The robot's deck has two openings to the electronics below, and each lid also serves as a base for equipment: a gas bottle on one, a detector on the other. One design should do for both, 60 a year in all.

Measured from the opening's middle, the opening is 240 x 123 mm with 12 mm corners. A 2 mm sealing cord lies in the deck round it, along 247 x 130 mm. M5 threads are at x = 0, ±60 and ±120, y = ±72.5, and at x = ±131, y = 0.

The equipment stands on four feet with 4.5 mm holes at x = ±60, y = ±52, and weighs up to 1.5 kg. Covers stand round the lid, so keep within x = ±148 and y = ±82. Gas below may reach 7 kPa and must not escape.

A flat plate is enough: the sealing groove is already in the deck. I cut it by laser from 4 mm 6061, then drill and tap it in a jig.

The gas pushes with 0.007 x 247 x 130 = 225 N, a mere 19 N on each of twelve screws. Stiffness matters more, as the cord must stay squeezed. Across the 130 mm span, 4 mm of aluminium bows by about 0.05 mm, little against the cord's squeeze of 0.45 mm.

At 274 x 157 mm, the plate laps the opening by 17 mm, which covers cord and screws. Four M4 threads take the equipment's feet. They go right through, so their screws need a sealing thread lock.

The part in OpenSCAD (millimetres):

```openscad
// Hatch.

$fn = 96;

eps = 0.01;

clearance_5 = 5.5;

hatch_x = 120;
hatch_y = 61.5;
hatch_lap = 17;
hatch_t = 4;
hatch_r = 12;
hatch_unit_screws = corners(60, 52);
hatch_screws = [
    for (x = [-120 : 60 : 120], s = [-1, 1]) [x, s * (hatch_y + 11)],
    for (s = [-1, 1]) [s * (hatch_x + 11), 0]
];

function corners(x, y, about = [0, 0]) =
    [for (s = [[1, 1], [-1, 1], [-1, -1], [1, -1]]) about + [s[0] * x, s[1] * y]];

// A rectangle, with its corners rounded.
module outline(x, y, radius) {
    offset(r = radius)
        square([x - 2 * radius, y - 2 * radius], center = true);
}

module drill(spots, d, depth) {
    for (p = spots)
        translate([p[0], p[1], -eps])
            cylinder(d = d, h = depth + 2 * eps);
}

module hatch() {
    difference() {
        linear_extrude(hatch_t)
            outline(2 * (hatch_x + hatch_lap), 2 * (hatch_y + hatch_lap), hatch_r);
        // Clearance holes
        drill(hatch_screws, clearance_5, hatch_t);
        drill(hatch_unit_screws, 4, hatch_t);
    }
}

hatch();
```
